A patient board has thin skins over light, rigid foam, and is screwed down to a metal frame. Each screw needs a fixing inside the board that keeps its clamping force off the skins. Datum: frame's top face, on the screw axis.

- Screw: M8 from below, reaching 13.5 mm above the frame.
- The lower skin lies from 0.5 to 1.7 mm above the frame and has a 17 mm hole.
- The top skin's inner face is 49.3 mm above the frame.
- A solid edge bar stands 13 mm to one side, with a flat face over the whole height; foam surrounds the rest.
- Load: up to 1.8 kN pulling the board upward, or 2.8 kN pressing it down.
- The fixing is bonded in permanently.
- 1,500 a year.

The screw should clamp metal to metal. A 16 mm foot therefore passes through the 17 mm skin hole and stands on the frame, holding the skin 0.5 mm clear.

Above the skin the insert widens to 35.8 mm and runs up to the top skin, so it bonds at both ends as well as to the foam. The stiffest path is the edge bar. A flat milled 13 mm from the axis gives a bond of about 24.6 x 47.4 mm. If that bond took the whole of the larger load, the 2.8 kN that presses the board down, its shear would be 2,800 / 1,166 = 2.4 MPa.

It is turned from 6061 bar, then milled on one side. The M8 thread is 18 mm deep, which leaves room beyond the screw's 13.5 mm reach.

CAD program (CadQuery, mm):

```python
"""Board insert."""

import cadquery as cq

PITCH = {3: 0.5, 4: 0.7, 5: 0.8, 6: 1.0, 8: 1.25}
CORE = {3: 2.5, 4: 3.3, 5: 4.2, 6: 5.0, 8: 6.8}
LEAD_IN = 0.5
FRAME_Z = 184.5
FRAME_T = 25
FRAME_TOP = FRAME_Z + FRAME_T
BOARD_BOLT_X = 228
BOARD_T = 50
STAND = 0.5  # the board stands on its inserts, so that the screws don't crush its skin
BOARD_Z = FRAME_TOP + STAND
BOARD_TOP = BOARD_Z + BOARD_T
SKIN = 1.2
BAR_X = 241
INSERT_D, INSERT_FOOT, INSERT_THREAD, GLUE_LINE = 36, 16, 18, 0.2
INSERT_FLAT = BAR_X - BOARD_BOLT_X  # bonded to the edge bar, which takes the load into the board


def core_depth(m, depth):
    return depth + 3 * PITCH[m]


def tapped(body, face, m, depth):
    """Blind threads, drilled three pitches deeper."""
    return body.faces(face).workplane(origin=(0, 0, 0)).cboreHole(CORE[m], m, depth, core_depth(m, depth))


SKIN_Z = BOARD_TOP - SKIN
INSERT_H = SKIN_Z - FRAME_TOP


def insert_blank():
    d, shoulder = INSERT_D - GLUE_LINE, STAND + SKIN + GLUE_LINE
    foot = cq.Workplane("XY").circle(INSERT_FOOT / 2).extrude(shoulder).faces("<Z").edges().chamfer(LEAD_IN)
    return (
        cq.Workplane("XY")
        .workplane(offset=shoulder)
        .circle(d / 2)
        .extrude(INSERT_H - shoulder)
        .faces("<Z or >Z")
        .edges()
        .chamfer(LEAD_IN)
        .union(foot)
    )


def insert_body():
    beyond_flat = (
        cq.Workplane("XY")
        .box(INSERT_D - INSERT_FLAT, 2 * INSERT_D, INSERT_H, centered=(False, True, False))
        .translate((INSERT_FLAT, 0, 0))
    )
    return insert_blank().cut(beyond_flat)


result = tapped(insert_body(), "<Z", 8, INSERT_THREAD)
```
